One shaft carries the overload clutch and both leg cranks of a bath toy, through the walls of a sealed case. Positions are from the middle of the body, plus to the left.

- Bushes of 4.15 mm bore at ±11.6 to 13.8, with O-rings for a 4 mm shaft just inside them, at ±9.6 to 11.6.
- Case bosses face inward at ±8.5; all clutch parts stay between them.
- Clutch disc: 4.32 mm bore, from +0.7 to +7.7. It must turn with the shaft, carry 0.075 N m and stop at +0.7.
- Spring seat: 5.35 mm bore, pushed toward minus with 4.6 N, to stop at -6.5.
- Cranks: D-shaped bores of 2.92 mm, flat 1.0 mm from the axis, from ±14.2 to 18.0, set half a turn apart.

It turns at 83 rpm in soapy water at the ends. Worst case: a forced leg puts 150 N across a crank pin, 7.2 mm outside ±14.2, in line with the crank's arm. 100,000 a year.

Stops at +0.7 and -6.5 mm mean that the shaft itself sets the clutch spring's length. I give it a 5.2 mm barrel between them, with a 7 mm collar at the minus end. Seat, spring, gear and disc all slide on from the left.

From barrel and collar each step toward an end is smaller: 4.4 mm knurled for the disc on the plus side, then on both sides 4 mm for seal and bush and 3 mm for the crank. So no O-ring has to pass the knurl. The collar ends at -7.7, 0.8 mm short of the boss.

Turning would waste wire at this volume, so I cold head it from 304 stainless, which also hardens it. The 4 mm lands are then ground for the seals. Two flats, 0.5 mm deep and on opposite sides, time the cranks without a jig.

The forced leg is the hard case: 150 × 7.2 = 1,080 N mm on a flatted end of about 2.0 mm³ gives 540 MPa, near the yield of cold-worked 304. First samples must be tested for a bent end.

CAD program (CadQuery, mm):

```python
"""Crankshaft. Ground under the seals, and knurled under the clutch disc only. Its two flats lie opposite, and set the cranks half a turn apart."""

import cadquery as cq

GEAR_X = 2.7
GEAR_W = 3
SHAFT_D = 4
SHAFT_HALF = 17.9
SHAFT_END_D, SHAFT_FLAT, SHAFT_KNURL_D, SHAFT_BARREL_D, SHAFT_COLLAR_D, SHAFT_COLLAR_T = 3, 0.5, 4.4, 5.2, 7, 1.2
CLUTCH_T = 2
CLUTCH_HUB_L = 5
CLUTCH_SPRING_L = 7.8
SPRING_SEAT_T = 1.4
CRANK_X = 14.2


def block(x, y, z):
    """A box between two values on each axis."""
    return cq.Workplane(origin=(min(x), min(y), min(z))).box(*(abs(b - a) for a, b in (x, y, z)), centered=False)


COLLAR_X, KNURL_X = GEAR_X - CLUTCH_SPRING_L - SPRING_SEAT_T, (GEAR_X + GEAR_W - CLUTCH_HUB_L, GEAR_X + GEAR_W + CLUTCH_T - 0.5)


def shaft_profile(land=SHAFT_D):
    """Each step is smaller than the one inside it, so seals, bushes and clutch disc touch nothing on their way to their seats."""
    end = [(0, SHAFT_HALF), (SHAFT_END_D / 2 - 0.3, SHAFT_HALF), (SHAFT_END_D / 2, SHAFT_HALF - 0.5), (SHAFT_END_D / 2, CRANK_X), (land / 2 - 0.2, CRANK_X), (land / 2, CRANK_X - 0.4)]
    steps = [(land / 2, KNURL_X[1] + 0.4), (SHAFT_KNURL_D / 2, KNURL_X[1]), (SHAFT_KNURL_D / 2, KNURL_X[0]), (SHAFT_BARREL_D / 2, KNURL_X[0]), (SHAFT_BARREL_D / 2, COLLAR_X),
             (SHAFT_COLLAR_D / 2, COLLAR_X), (SHAFT_COLLAR_D / 2, COLLAR_X - SHAFT_COLLAR_T), (land / 2, COLLAR_X - SHAFT_COLLAR_T)]
    return [*end, *steps, *((r, -z) for r, z in end[::-1])]


def shaft_flat(side, foot, top):
    return block((side * (SHAFT_END_D / 2 - SHAFT_FLAT), side * SHAFT_D), (-SHAFT_D, SHAFT_D), (foot, top))


shaft = cq.Workplane("XZ").polyline(shaft_profile()).close().revolve(360, (0, 0, 0), (0, 1, 0))
for side in (1, -1):
    shaft = shaft.cut(shaft_flat(side, side * CRANK_X, side * (SHAFT_HALF + 1)))

result = shaft
```
